The upper edge of a carrier's load bay needs one rail a side, 200 a year. People strap loads to it and lean on it.

Distances are from the rear end; the rail is 1,300 mm long.

- Uprights 25 mm square support it at 12.5, 300, 790 and 1,287.5 mm, flush with its outer face.
- Post sockets 30 mm square stand on top at 15 and 300 mm.
- Fender brackets 25 mm square meet the outer side at 300, 790 and 1,230 mm.
- A 25 mm square cross bar meets the inner side at 12.5 mm, level with the top.
- A removable cross frame is held to the inner side by two M6 screws at 650 and 680 mm, 15 mm below the top. They are driven from inside the bay.
- Worst load: 1,050 N sideways, midway between two uprights.

The sockets need a 30 mm seat, so I use 30 x 30 x 2 mm square tube in S235. Straight tube also gives straps a smooth edge with rounded corners.

The longest gap between uprights is 497.5 mm. A sideways 1,050 N at its middle gives 1,050 x 0.4975 / 4 = 131 N m. Even on the section weakened by a screw hole, about 1,480 mm³, that is 88 MPa against a yield of 235.

The cross frame must come off again, and nobody can reach a nut inside the rail. Two 9 mm holes in the inner wall therefore take M6 rivet nuts. Everything else is welded on, so the rail needs only sawing to length and two holes drilled in a jig.

The part in FreeCAD (millimetres):

```python
"""Top rail. z runs forward from its rear end, and x points into the bay."""

import FreeCAD as App
import Part
from FreeCAD import Vector

RIGHT = Vector(1, 0, 0)
BAR = 30
TUBE_WALL = 2
TUBE_INSIDE_R = 1
RIVET_NUT_D = 9
REAR = -600
FRONT = 700
BODY_L = FRONT - REAR
END_BOLT_Y = (50, 80)  # the cross frame's screws; like REAR and FRONT, counted from a zero 600 mm ahead of the rear end


def rounded_bar(side, radius, length):
    """Square bar around the z axis, with its long edges rounded."""
    bar = Part.makeBox(side, side, length, Vector(-side / 2, -side / 2, 0))
    return bar.makeFillet(radius, [e for e in bar.Edges if e.BoundBox.ZLength > length / 2])


def square_tube(side, length, wall=TUBE_WALL):
    """Stock tube, from z = 0."""
    outside = rounded_bar(side, TUBE_INSIDE_R + wall, length)
    inside = rounded_bar(side - 2 * wall, TUBE_INSIDE_R, length)
    return outside.cut(inside)


rail = square_tube(BAR, BODY_L)
for y in END_BOLT_Y:
    place = RIGHT * (BAR / 2) + Vector(0, 0, y - REAR)
    rail = rail.cut(Part.makeCylinder(RIVET_NUT_D / 2, BAR / 2, place, RIGHT * -1))

result = rail
Part.show(result)
```
